Inside a rover's hull, six circuit boards need a place above the battery, and the battery must stay put even if the rover tips over.

Datum: tops of the four mounts; x rearward.

- Mounts: M4 threads at x -58 and 14, y ±98.
- Battery: 2.3 kg, 115 x 165, centred at x -22, top at z 78. Two foam strips of 100 x 15, 3 mm thick, go on it at y ±70 and should be squeezed by 1 mm.
- Boards on M3 standoffs, holes 4 mm from their edges: four of 74 x 80 at x -145 and 101, y ±42; one of 110 x 80 at (-22, -42); one of 96 x 68 at (-22, 42).
- Cables rise at x -92 and 48, through nylon liners 110.4 x 16.4.
- Two 7 mm hoses a side are tied down at x -108.
- Room: x -205 to 170; y ±110 at z 80, ±106 at the mounts.
- Dry to damp. 40 a year.

Battery top plus squeezed foam puts the tray's underside at z 80. A table with folded legs reaches that from the mounts and holds the battery down, so no strap is needed. If the rover lies on its back, the battery adds at most its weight, 23 N, to the foam's push on the legs. That push is about 90 N, if the squeezed strips press with 0.03 N/mm². A fall at 10 g would bring 226 N, and with the foam's push that is still only some 80 N for each M4 screw.

It is one sheet of 2 mm 5052-H32, laser cut and folded, left bare. The legs stand 172 mm apart inside, clear of the battery's 165, and end in feet with 5 mm holes for the M4 screws.

The legs are 96 mm long, but the top runs 326 mm, from x -185 to 141. Before and behind the legs a folded lip, 20 mm deep, keeps the overhanging ends stiff. A 4 mm hole in each front lip takes the tie for the hoses.

The top has 24 holes of 4.2 mm for pressed-in standoffs, and two slots of 111 x 17 mm for the cable liners, between the boards. Such standoffs need 6 mm from the hole's middle to the sheet's edge. So the ends beyond the lips are 168 mm wide, which is as far as where the lips' bends begin, and the four holes at the tray's corners lie just 6 mm from the side edge. Ends of 166 mm would leave them only 5 mm.

The model, in CadQuery:

```python
"""Tray. The tops of the mounts lie at z = 245.

FRONT and REAR describe the rover's wheeled legs, not the tray's; each wheeled leg has one 74 x 80 board.
"""

import cadquery as cq

GAP = 0.3  # between printed pieces
WAYS_X, WAY_W, WAY_Y = (-92, 48), 14, 54  # slots that lead the shoulders' cables up to the tray
HOSE_D = 7
BATTERY = (115, 165, 89)
BATTERY_Z = 234
PAD = (100, 15, 3)
PAD_SQUEEZE = 1
TRAY_X, TRAY_Y, TRAY_T, TRAY_R, TRAY_LEGS_X, TRAY_FOOT_Y, TRAY_FOOT_Z = (-185, 141), 88, 2, 2, (-70, 26), 105, 245
TRAY_SCREWS, TRAY_HOLE = [(x, y) for x in (-58, 14) for y in (-98, 98)], 5
TRAY_Z = BATTERY_Z + BATTERY[2] + PAD[2] - PAD_SQUEEZE
TRAY_LIPS_X = (-175, 120)
TRAY_LIP = 20
LINER_T = 1.2
TIE_X = -108
TIE_HOLE = 4
TIE_Z = TRAY_Z + TRAY_T - TRAY_LIP + HOSE_D / 2
STANDOFF_D = 4.2
STANDOFF_L = 8
BOARD_EDGE = 4
BOARD_Z = TRAY_Z + STANDOFF_L
DRIVER, DRIVERS_X, DRIVERS_Y = (74, 80), (-145, 101), 42
POWER, POWER_AT = (110, 80), (-22, -42)
COMPUTER, COMPUTER_AT = (96, 68, 22), (-22, 42)
SIDES = (-1, 1)


def corners_of(size):
    """The screw holes of a board."""
    return [(i * (size[0] / 2 - BOARD_EDGE), j * (size[1] / 2 - BOARD_EDGE)) for i in SIDES for j in SIDES]


def drilled(points, z, d, depth):
    """Plain holes, down from z."""
    return cq.Workplane("XY", origin=(0, 0, z)).pushPoints(points).circle(d / 2).extrude(-depth)


def cable_ways(z, depth, grow=0):
    """The slots for the shoulders' cables, down from z."""
    return (
        cq.Workplane("XY", origin=(0, 0, z))
        .pushPoints([(x, 0) for x in WAYS_X])
        .slot2D(2 * (WAY_Y + grow), WAY_W + 2 * grow, 90)
        .extrude(-depth)
    )


def board_posts():
    boards = [((x, side * DRIVERS_Y), DRIVER) for x in DRIVERS_X for side in SIDES]
    boards += [(POWER_AT, POWER), (COMPUTER_AT, COMPUTER)]
    return [(x + dx, y + dy) for (x, y), size in boards for dx, dy in corners_of(size)]


TIE_HOLE_Z = TIE_Z + HOSE_D / 2 + 1.5

top, (start, end) = TRAY_Z + TRAY_T, TRAY_LIPS_X
inner, foot = TRAY_Y - TRAY_T, TRAY_FOOT_Z + TRAY_T
tray = (
    cq.Workplane("YZ", origin=(start, 0, 0))
    .polyline([(0, top), (TRAY_Y, top), (TRAY_Y, foot), (TRAY_FOOT_Y, foot), (TRAY_FOOT_Y, TRAY_FOOT_Z),
               (inner, TRAY_FOOT_Z), (inner, TRAY_Z), (0, TRAY_Z)])
    .close()
    .extrude(end - start)
)
for corner, r in (((TRAY_Y, top), TRAY_R + TRAY_T), ((inner, TRAY_Z), TRAY_R), ((TRAY_Y, foot), TRAY_R),
                  ((inner, TRAY_FOOT_Z), TRAY_R + TRAY_T)):
    tray = tray.edges("|X").edges(cq.selectors.NearestToPointSelector(((start + end) / 2, *corner))).fillet(r)
tray = tray.mirror("XZ", union=True)

for x in (TRAY_LEGS_X[0] - (end - start), TRAY_LEGS_X[1]):  # before and behind the legs only a stiffening lip is left
    tray = tray.cut(
        cq.Workplane("XY", origin=(x, 0, TRAY_FOOT_Z - TRAY_LIP))
        .box(end - start, 2 * TRAY_FOOT_Y, top - TRAY_FOOT_Z, centered=(False, True, False))
    )

half = TRAY_Y - TRAY_T - TRAY_R  # to where the lips' bends begin; leaves the corner standoffs the 6 mm they need to the edge
plate = (
    cq.Workplane("XY", origin=(TRAY_X[0], 0, TRAY_Z))
    .box(TRAY_X[1] - TRAY_X[0], 2 * half, TRAY_T, centered=(False, True, False))
    .edges("|Z")
    .fillet(3)
)
tie_holes = cq.Workplane("XZ", origin=(TIE_X, 0, TIE_HOLE_Z)).circle(TIE_HOLE / 2).extrude(TRAY_Y, both=True)

result = (
    tray.union(plate)
    .cut(cable_ways(top, TRAY_T, grow=LINER_T + GAP))
    .cut(drilled(board_posts(), BOARD_Z, STANDOFF_D, STANDOFF_L))
    .cut(drilled(TRAY_SCREWS, TRAY_FOOT_Z + TRAY_T, TRAY_HOLE, TRAY_T))
    .cut(tie_holes)
)
```
